We need a ring that fills the 5 mm between a polishing head's base (above) and its steel backing ring (below), out to 124 mm radius. Heights are from the backing ring's face.

It holds two rubber rims, each with a 3 mm bead to be squeezed to 2.4 mm. One lies against the base at 97.5 mm radius, with a 1.2 mm web going inward. The other lies below at 111 mm, where the backing ring already has a recess 1.6 mm deep.

It also catches a floating plate. The plate's rim, 92.5 mm in radius, has its underside at -5.7 mm and may drop 1.5 mm; take 380 N. Other rubber stands inside 89.2 mm and outside 98.8 mm.

Twelve M5 screws pass at 118 mm. Air comes from the base at 103.5 mm, 135°, where the base holds an O-ring round its hole, and must get through. The ring has to stay on the base, in one position only, when the M5 screws are out. Clean air inside; 400 a year.

One turned ring of 6061, anodised, does all three jobs: a 5 mm flange with a thin wall hanging from its inner edge.

The wall runs from 93.5 to 97.5 mm radius, which leaves 1 mm round the plate's rim and 1.3 mm to the outer rubber. At its foot a ledge reaches in to 90 mm, with its top at -7.2 mm, exactly 1.5 mm under the plate. The ledge is 2.5 mm thick; 380 N spread round it is only 0.7 N per millimetre.

The upper bead gets a groove 2.4 mm deep, beside a 1 mm step that pinches the web. The lower one needs only 0.8 mm, because the backing ring supplies the other 1.6 mm.

A 2.5 mm hole passes the air. Three countersunk M3 screws at 40°, 165° and 290° keep the ring on the base, and their uneven spacing allows one position.

CAD program (build123d, mm):

```python
"""Edge ring."""

from math import cos, radians, sin
from build123d import *

def polar(r, angle):
    return (r * cos(radians(angle)), r * sin(radians(angle)))


def circle(r, n, start=0):
    return [polar(r, start + 360 * k / n) for k in range(n)]


CLEAR = {3: 3.4, 4: 4.5, 5: 5.5}
SINK = {3: 6.8, 4: 9}
WEB_T, WEB_GAP = 1.2, 1  # rubber walls, free and where pinched
BEAD_W = 3.6
BEAD_DEPTH = 2.4
WEAR_T = 4.8
GLUE = 0.2
BACKING_T = 11
EDGE_T = 5
MEMBRANE_Z = 0.8
PLATE_T = 6
RING_WEAR = 1  # wear allowed on the retaining ring, which runs on the polishing pad below
BACKING_Z = WEAR_T + GLUE
EDGE_Z = BACKING_Z + BACKING_T
MEMBRANE_BACK_Z = MEMBRANE_Z + WEB_T
PLATE_Z = MEMBRANE_BACK_Z + RING_WEAR
LOWER_Z = PLATE_Z + PLATE_T
PLATE_DROP = RING_WEAR + 0.5
SLOT_ANGLE = 45
EDGE_ANGLE = SLOT_ANGLE + 90
AIR_D = 2.5
EDGE_FEED_R = 103.5
EDGE_FEED = polar(EDGE_FEED_R, EDGE_ANGLE)
FREE_FLAP_H = 1.3
HANGER_BEAD_R, MEMBRANE_BEAD_R = (79, 97.5), 111
FLAP_GAP = 1.6  # depth of the backing ring's recess; the lower rubber is held by its bead, and its web is free to flex
LEDGE_R, LEDGE_T, EDGE_BORE_R, EDGE_WALL_R = 90, 2.5, 93.5, 97.5
RING_R = 124
RING_SCREW_R = 118
RING_SCREWS = circle(RING_SCREW_R, 12)
EDGE_SCREWS = [polar(RING_SCREW_R, a) for a in (40, 165, 290)]


def bent_line(corners, close=False):
    """A line through (r, z) corners; a third number is that corner's radius."""
    radii = [c[2] if len(c) > 2 else 0 for c in corners]
    return FilletPolyline(*[c[:2] for c in corners], radius=radii if close else radii[1:-1], close=close)


def turned(corners, mode=Mode.ADD):
    with BuildSketch(Plane.XZ) as section:
        with BuildLine():
            bent_line(corners, close=True)
        make_face()
    revolve(section.sketch, Axis.Z, mode=mode)


def groove(r, width, z, depth):
    turned([(r - width / 2, z), (r + width / 2, z), (r + width / 2, z + depth), (r - width / 2, z + depth)], Mode.SUBTRACT)


def holes(points, d, z, depth):
    """Holes from height z: upward, or downward if the depth is negative."""
    with Locations(*[(*p, z + depth / 2) for p in points]):
        Cylinder(d / 2, abs(depth), mode=Mode.SUBTRACT)


def countersunk(points, size, z, flip=False):
    with Locations(*[Location((*p, z), (180 * flip, 0, 0)) for p in points]):
        CounterSinkHole(CLEAR[size] / 2, SINK[size] / 2, counter_sink_angle=90)


LEDGE_H = LOWER_Z + FREE_FLAP_H - PLATE_DROP - EDGE_Z
EDGE_RING = [(LEDGE_R, LEDGE_H - LEDGE_T, 1), (EDGE_WALL_R, LEDGE_H - LEDGE_T, 1), (EDGE_WALL_R, 0, 1), (RING_R, 0), (RING_R, EDGE_T, 0.6),
             (HANGER_BEAD_R[1], EDGE_T), (HANGER_BEAD_R[1], EDGE_T - WEB_GAP), (EDGE_BORE_R, EDGE_T - WEB_GAP, 0.8), (EDGE_BORE_R, LEDGE_H, 0.5),
             (LEDGE_R, LEDGE_H)]

# Holds two rubber rims, passes the air and catches the plate
with BuildPart() as ring:
    turned(EDGE_RING)
    groove(HANGER_BEAD_R[1], BEAD_W, EDGE_T, -BEAD_DEPTH)
    groove(MEMBRANE_BEAD_R, BEAD_W, 0, BEAD_DEPTH - FLAP_GAP)
    holes(RING_SCREWS, CLEAR[5], 0, EDGE_T)
    holes([EDGE_FEED], AIR_D, 0, EDGE_T)
    countersunk(EDGE_SCREWS, 3, 0, flip=True)

result = ring.part
```
